Behind a stair climber's deck stands a box that carries the handle column and stops the wheelchair. Design its front, top and back. Datum: the deck's rear edge, top surface and centre line; minus is to the passenger's left.

- Side plates, 760 mm apart inside, close the ends. The box may reach 125 mm back and 256 mm up.
- Track ends swing up inside: keep the bottom open, and the back clear below 204 mm.
- Column feet: 50 mm back, 335 mm each side; four M8 screws at 56 × 60 mm and a 22 mm cable hole. Thick plates inside take their 244 N·m.
- Strap anchors: M8, 92 mm back, 150 mm each side.
- M5 screws for a floor panel: front, 150 mm up, at -232, -185, 0 and 185 mm across; back, 222 mm up, at -185, 0 and 185; top, 106 mm back, at ±78. One for a tool clip: 57 mm up, at -232.
- The deck's hatch opening, 480 mm wide, runs up to the front wall. The wall has a slot there, 486 × 10 mm, centred 8 mm up.
- Two 600 mm chair wheels lean on it with 694 N each, 235 mm from the middle.
- 150 a year.

Three walls at right angles make one folded sheet with two bends, which suits laser and brake. I use 1.5 mm DC01, which bends and welds well. The heavy local loads go into the plates behind it, so the sheet itself can be thin.

The front wall runs the full height from the deck sheet, the top is 125 mm deep, and the back is a 48 mm skirt. Its lower edge lies 208 mm above the deck, clear of the track ends.

A 600 mm wheel touches at 300 mm, above the box, so it meets the upper front bend. There the top takes the push in its own plane: 694 × 145 / 3,906 = 26 MPa before the holes.

Clearance holes are 9 mm for M8 and 5.5 mm for M5, all cut in the flat. The front wall also has a slot, 486 × 10 mm, just above the deck.

CAD program (OpenSCAD, mm):

```openscad
// Rear housing. +x points to the rear, +y to the passenger's right, +z up; the brief's datum lies at (1040, 0, 220).

$fn = 96;
eps = 0.1;

SIDES = [-1, 1];  // left, right
// clearance holes, ISO 273
CLEAR_5 = 5.5;
CLEAR_8 = 9;

DECK_Z = 220;
DECK_L = 1040;
DECK_Y = 385;
DECK_T = 2;
UNDER = DECK_Z - DECK_T;
PLATE_T = 3;
PLATE_Y = DECK_Y - DECK_T - PLATE_T;  // inner face of the side plates
HATCH_Y = 240;
HOUSE_TOP = 476;
HOUSE_BACK = 1165;
HOUSE_SKIRT = 428;
HOUSE_T = 1.5;
HOUSE_SLOT = [228, 10];  // height of its centre, width
HOUSE_SCREWS_Y = [-185, 0, 185];
HOUSE_SCREWS_Z = [370, 442];
TOP_SCREWS = [1146, 78];
CRANK_CLIP_AT = [-232, 277];
WALL_SCREWS_Y = concat([CRANK_CLIP_AT[0]], HOUSE_SCREWS_Y);
POST_X = 1090;
POST_Y = 335;
FOOT_BOLTS = [56, 60];
FOOT_HOLE = 22;
REAR_ANCHOR = [1132, 150];

function arc(centre, r, from, to, steps = $fn / 4) =
    [for (i = [0:steps]) let (a = from + (to - from) * i / steps) centre + r * [cos(a), sin(a)]];

// The section of the sheet in x and z, bent to an inside radius of its own thickness.
module folded() {
    inner = HOUSE_T;
    outer = inner + HOUSE_T;
    rear = [HOUSE_BACK - outer, HOUSE_TOP - outer];
    front = [DECK_L + outer, HOUSE_TOP - outer];
    polygon(concat(
        [[HOUSE_BACK, HOUSE_SKIRT]],
        arc(rear, outer, 0, 90),
        arc(front, outer, 90, 180),
        [[DECK_L, UNDER], [DECK_L + HOUSE_T, UNDER]],
        arc(front, inner, 180, 90),
        arc(rear, inner, 90, 0),
        [[HOUSE_BACK - HOUSE_T, HOUSE_SKIRT]]
    ));
}

module slot(length, width) {
    hull()
        for (s = SIDES)
            translate([s * (length - width) / 2, 0]) circle(d = width);
}

// Cuts a drawing in y and z through the upright sheet whose front face is at x.
module through_wall(x) {
    translate([x - eps, 0, 0])
        rotate([90, 0, 90])
            linear_extrude(HOUSE_T + 2 * eps) children();
}

module top_holes() {
    for (s = SIDES) {
        for (a = SIDES, b = SIDES)
            translate([POST_X + a * FOOT_BOLTS[0] / 2, s * POST_Y + b * FOOT_BOLTS[1] / 2])
                circle(d = CLEAR_8);
        translate([REAR_ANCHOR[0], s * REAR_ANCHOR[1]]) circle(d = CLEAR_8);
        translate([POST_X, s * POST_Y]) circle(d = FOOT_HOLE);
        translate([TOP_SCREWS[0], s * TOP_SCREWS[1]]) circle(d = CLEAR_5);
    }
}

module front_holes() {
    translate([0, HOUSE_SLOT[0]]) slot(2 * HATCH_Y + 6, HOUSE_SLOT[1]);
    for (y = WALL_SCREWS_Y)
        translate([y, HOUSE_SCREWS_Z[0]]) circle(d = CLEAR_5);
    translate(CRANK_CLIP_AT) circle(d = CLEAR_5);
}

module back_holes() {
    for (y = HOUSE_SCREWS_Y)
        translate([y, HOUSE_SCREWS_Z[1]]) circle(d = CLEAR_5);
}

module housing() {
    difference() {
        rotate([90, 0, 0])
            linear_extrude(2 * PLATE_Y, center = true) folded();
        translate([0, 0, HOUSE_TOP - HOUSE_T - eps])
            linear_extrude(HOUSE_T + 2 * eps) top_holes();
        through_wall(DECK_L) front_holes();
        through_wall(HOUSE_BACK - HOUSE_T) back_holes();
    }
}

housing();
```
